Below the screen of a hotel robot, two 40 mm speakers face forward and need a cover that lets their sound out. They are 22 mm to either side of the centre plane and 1,108 mm above the floor, on a plate 45 mm behind the robot's centre. The cover stands over a deck that rises 24.7 degrees to the rear and is 1,098 mm high at 17 mm behind the centre. The neck's covers leave it an opening 177 mm wide and 1,140.5 mm high, ending 63 mm behind the centre. A bracket tab under its top, 1,137.5 mm high and falling 1 degree to the front, has M3 threads 30 mm to either side, 57 mm behind the centre. A perforated metal plate, 106 × 34 × 1 mm, is bonded inside. It carries only its own weight; 1,000 are needed a year.

With no load but its own weight, the cover can be a thin shell: ABS, injection moulded, with a 2.5 mm wall. It is open at the rear and below, so the core leaves to the rear and the cavity to the front without slides.

The front leans back 15 degrees. The sides widen to the rear by about 3.5 degrees and the top falls 1 degree to the front, which gives the mould its draft and matches the tab. The vertical front corners have a 24 mm radius, the top edges 4.5 mm.

The sound opening is a trapezoid, 94 mm wide above, 78 mm below and 30 mm high. It is smaller than the perforated plate all round, which leaves a border to bond. The lower edge follows the sloping deck with a gap of 0.5 mm.

Two 3.4 mm holes in the top take the M3 screws. They are drilled after moulding, since they lie across the mould's opening direction.

The part in CadQuery (millimetres):

```python
"""Chin."""

import math
import cadquery as cq

THIN_WALL = 2.5
SIDES = (1, -1)
LEFT = (1, 0, 0)
CLEAR = {3: 3.4, 4: 4.5, 5: 5.5, 6: 6.6, 8: 9}  # clearance holes for metric screws
SHOULDER_Z = 1086
SHOULDER_SLOPE = 0.46
SHOULDER_PROUD = 4
CHIN_X, CHIN_Y, CHIN_TOP, CHIN_LEAN, CHIN_REAR = 88, 17, 1140, 15, 62
GRILLE = (47, 39, 1133, 1103)
CHIN_SCREW = (30, 57)
ROOM = 400  # larger than the part, for the blocks that trim it


def tan(angle):
    return math.tan(math.radians(angle))


def both_ways(*half):
    """The closed outline that is symmetric about x = 0, from its corners on the +x side."""
    return [*half, *[(-x, y) for x, y in reversed(half)], half[0]]


def trapezoid(top_x, bottom_x, top, bottom, r):
    return cq.Sketch().polygon(both_ways((bottom_x, bottom), (top_x, top))).vertices().fillet(r).reset()


def facing(y):
    """The plane at y on which a sketch is drawn in x and z; it looks to the front."""
    return cq.Workplane("XZ", origin=(0, y, 0))


def shoulder_top(above=0):
    plane = cq.Plane((0, 0, SHOULDER_Z + SHOULDER_PROUD), (1, 0, 0), (0, -SHOULDER_SLOPE, 1))
    return cq.Workplane(plane).workplane(offset=above)


def chin_front(inset, z):
    """The y of the leaning front at height z."""
    return CHIN_Y + inset / math.cos(math.radians(CHIN_LEAN)) + (z - (GRILLE[3] - 8)) * tan(CHIN_LEAN)


def chin_top(inset=0):
    """It falls to the front by the mould's draft."""
    plane = cq.Plane((0, CHIN_REAR, CHIN_TOP), LEFT, (0, -tan(1), 1))
    return cq.Workplane(plane).workplane(offset=-inset)


def chin_row(inset, z):
    corners = both_ways((CHIN_X - 3 - inset, chin_front(inset, z)), (CHIN_X + 3 - inset, 120))
    row = cq.Sketch().polygon(corners).vertices("<Y").fillet(24 - inset).reset()
    return row.moved(cq.Location(cq.Vector(0, 0, z)))


def chin_form(inset):
    return (
        cq.Workplane("XY")
        .placeSketch(chin_row(inset, 1040), chin_row(inset, CHIN_TOP + 10))
        .loft(ruled=True)
        .cut(chin_top(inset).rect(ROOM, ROOM).extrude(ROOM / 2))
        .faces(">Z")
        .edges("not >Y")
        .fillet(4.5 - inset)
    )


drilled = True

chin = (
    chin_form(0)
    .cut(chin_form(THIN_WALL))
    .intersect(facing(CHIN_REAR).center(0, CHIN_TOP).rect(ROOM, ROOM).extrude(ROOM / 2))
    .intersect(shoulder_top(0.5).rect(ROOM, ROOM).extrude(ROOM / 2))
    .cut(facing(35).placeSketch(trapezoid(*GRILLE, 4)).extrude(30))
)
if drilled:
    screws = [(side * CHIN_SCREW[0], CHIN_SCREW[1] - CHIN_REAR) for side in SIDES]
    chin = chin.cut(chin_top().pushPoints(screws).circle(CLEAR[3] / 2).extrude(-5))

result = chin
```
